The shell is the skin round the front half of a low vehicle, 300 a year; measured from the floor and the midpoint between the drive wheels, it must stay within 575 mm ahead and 400 mm to each side. It rests on six M6 nut plates 159.2 mm high, at 195 ahead and 336 out, 384 and 342, and 499 and 163, on both sides. It must leave free the bumper (top at 46 mm), the corner lamps (top at 75, ending 244 ahead), a dark front panel whose top edge, at 140, it should hide, the wheel arches (116 mm radius round an axis 90 high), a 60 mm wide scanner standing 492 ahead, and the view of a camera 90 mm wide, centred 114 high behind the nose.

A skin over a metre round, needed 300 times a year, is a case for vacuum forming: one single-sided tool, then trimming on a router. I use 3.8 mm white ABS. The sides lean in by 3 degrees for release, and a rounded shoulder leads to a narrow top flange at 163 mm, with ears round the six 6.6 mm screw holes.

The lower edge is at 48 mm, 2 above the bumper, and the corner cutouts leave 2 above the lamps. Over the front panel the edge is at 120, so it hides the panel's top by 20 mm. In the middle a tongue hangs down to 80 and holds the camera's 110 x 46 mm window.

The scanner rises in a notch, 90 mm wide, in the flange's inner edge. The arch cutouts have a radius of 117, a 1 mm joint. Above each half of the panel the skin stays plain. A bevel there would be only for looks, and the router would have to cut it, as it would lock the shell on the tool. At 2.6 mm deep it would leave 1.2 mm of a full 3.8 mm wall; but forming stretches 0.41 m2 of sheet to 0.58 m2 of skin, which thins it to 2.7 mm on average and further at the sides, so the cutter would break through.

CAD program (CadQuery, mm):

```python
"""Shell. The origin lies on the floor, midway between the drive wheels; the nose is at -x."""

import math
import cadquery as cq

SIDES = (-1, 1)  # left, right
CLEAR = {3: 3.4, 4: 4.5, 5: 5.5, 6: 6.6, 8: 9, 12: 12.5}  # clearance holes by thread
BODY_X, BODY_Y, END_R, CORNER_R, LAND = 565, 390, 720, 150, 6
END_ANGLE = math.degrees(math.asin((BODY_Y - CORNER_R) / math.hypot(END_R - CORNER_R, LAND)) - math.atan2(LAND, END_R - CORNER_R))
CORNER_X = BODY_X - END_R + (END_R - CORNER_R) * math.cos(math.radians(END_ANGLE)) - LAND * math.sin(math.radians(END_ANGLE))
CORNER_Y = BODY_Y - CORNER_R
SHELL_Z, SHOULDER_Z, SHELL_TOP, SHELL_T, SHELL_DRAFT, SHOULDER_ANGLE, SHOULDER_R = 48, 146, 163, 3.8, 3, 43, 10
FLANGE_INSET, EAR_R = 46, 13
BROW_Z, BROW_Y, TONGUE_Z, TONGUE_Y, TONGUE_ROOT_Y, TRIM_R = 120, 312, 80, 75, 115, 7
NOSE_WINDOW, NOSE_WINDOW_Z = (110, 46), 112
SCANNER_WELL, SCANNER_WELL_X = (86, 90), -495
HOOD_GAP = 1
COVER_SIDE_INSET, COVER_SIDE_X, COVER_ANGLES = 54, -195, (14, 78)
LAMP_Z = 62
LAMP_H = 26
LAMP_END_X = -244
WHEEL_R = 90
ARCH_R = 116
CASTER_X = 400


def polar(radius, angle):
    return radius * math.cos(math.radians(angle)), radius * math.sin(math.radians(angle))


def rim_point(angle, inset):
    """The point of the front half's outline, inset, where its normal is turned by angle from the nose toward +y."""
    if abs(angle) <= END_ANGLE:
        x, y = polar(END_R - inset, angle)
        return END_R - BODY_X - x, y
    x, y = polar(CORNER_R - inset, angle)
    return -CORNER_X - x, math.copysign(CORNER_Y, angle) + y


COVER_SCREWS = [(COVER_SIDE_X, side * (BODY_Y - COVER_SIDE_INSET)) for side in SIDES] + [rim_point(side * angle, FLANGE_INSET) for angle in COVER_ANGLES for side in SIDES]


def plan(inset, z):
    """The body's closed outline, inset, at height z."""
    breaks = (90, END_ANGLE, -END_ANGLE, -90)
    arcs = [[rim_point(angle, inset) for angle in (a - 1e-9, (a + b) / 2, b + 1e-9)] for a, b in zip(breaks, breaks[1:])]
    arcs += [[(-x, -y) for x, y in arc] for arc in arcs]
    start, middle, end = arcs[0]
    outline = cq.Workplane("XY", origin=(0, 0, z)).moveTo(*start).threePointArc(middle, end)
    for start, middle, end in arcs[1:]:
        outline = outline.lineTo(*start).threePointArc(middle, end)
    return outline.close()


def shell_form(depth):
    """The body's closed form, depth below the shells' outer face."""
    lean, slope = math.tan(math.radians(SHELL_DRAFT)), math.tan(math.radians(SHOULDER_ANGLE))
    wall_in, shoulder_in = depth * math.hypot(1, lean), depth * math.hypot(1, slope)
    knee, foot = SHOULDER_Z - (shoulder_in - wall_in) / (slope - lean), SHELL_Z - 10
    wall = plan(wall_in + (foot - SHELL_Z) * lean, foot).extrude(knee - foot, taper=SHELL_DRAFT)
    shoulder = plan(wall_in + (knee - SHELL_Z) * lean, knee).extrude(SHELL_TOP - depth - knee, taper=SHOULDER_ANGLE)
    return (
        wall.union(shoulder)
        .edges()
        .filter(lambda e: abs(e.startPoint().z - e.endPoint().z) < 0.01 and e.Center().z > foot + 1)
        .fillet(SHOULDER_R - depth)
    )


def arch_cutout():
    """What the covers leave free round a wheel arch."""
    width = 2 * (ARCH_R + HOOD_GAP)
    return cq.Workplane("XZ").slot2D(2 * WHEEL_R + width, width, 90).extrude(BODY_Y + 10, both=True)


def fascia_opening():
    half = [(TONGUE_Y, TONGUE_Z), (TONGUE_ROOT_Y, BROW_Z), (BROW_Y, BROW_Z), (BROW_Y, 0)]
    return (
        cq.Workplane("YZ", origin=(-CASTER_X, 0, 0))
        .polyline(half + [(-y, z) for y, z in reversed(half)])
        .close()
        .extrude(-200)
        .edges("|X and (not <Z)")
        .fillet(TRIM_R)
    )


def lamp_opening(side):
    top = LAMP_Z + LAMP_H / 2 + 2
    return (
        cq.Workplane("XZ", origin=(-BODY_X, side * (BROW_Y - 10), 0))
        .rect(LAMP_END_X + 3 + BODY_X, top, centered=False)
        .extrude(-side * 100)
        .edges(">X and >Z")
        .fillet(TRIM_R)
    )


def nose_window():
    return (
        cq.Workplane("YZ", origin=(-BODY_X, 0, NOSE_WINDOW_Z))
        .rect(*NOSE_WINDOW)
        .extrude(15)
        .edges("|X")
        .fillet(TRIM_R)
    )


def scanner_well():
    return (
        cq.Workplane("XY", origin=(SCANNER_WELL_X, 0, SHOULDER_Z))
        .rect(*SCANNER_WELL)
        .extrude(30)
        .edges("|Z")
        .fillet(TRIM_R)
    )


def shell_opening():
    opening = plan(FLANGE_INSET, SHOULDER_Z).extrude(30).union(scanner_well())
    for x, y in COVER_SCREWS:
        ear = cq.Workplane(cq.Plane((x, y, SHOULDER_Z), (x, y, 0), (0, 0, 1))).circle(EAR_R).extrude(30)
        opening = opening.cut(ear)
    return (
        opening.edges("|Z")
        .filter(lambda e: min(math.dist((e.Center().x, e.Center().y), p) for p in COVER_SCREWS) < EAR_R + 0.1)
        .fillet(TRIM_R)
    )


def make_shell():
    front = cq.Workplane("XY", origin=(-50 - BODY_X / 2, 0, SHELL_Z)).box(BODY_X, 2 * BODY_Y + 20, SHELL_TOP, centered=(True, True, False))
    shell = (
        shell_form(0)
        .cut(shell_form(SHELL_T))
        .intersect(front)
        .cut(shell_opening())
        .cut(cq.Workplane("XY").pushPoints(COVER_SCREWS).circle(CLEAR[6] / 2).extrude(300))
        .cut(arch_cutout())
        .cut(fascia_opening())
    )
    for side in SIDES:
        shell = shell.cut(lamp_opening(side))
    return shell.cut(nose_window())


result = make_shell()
```
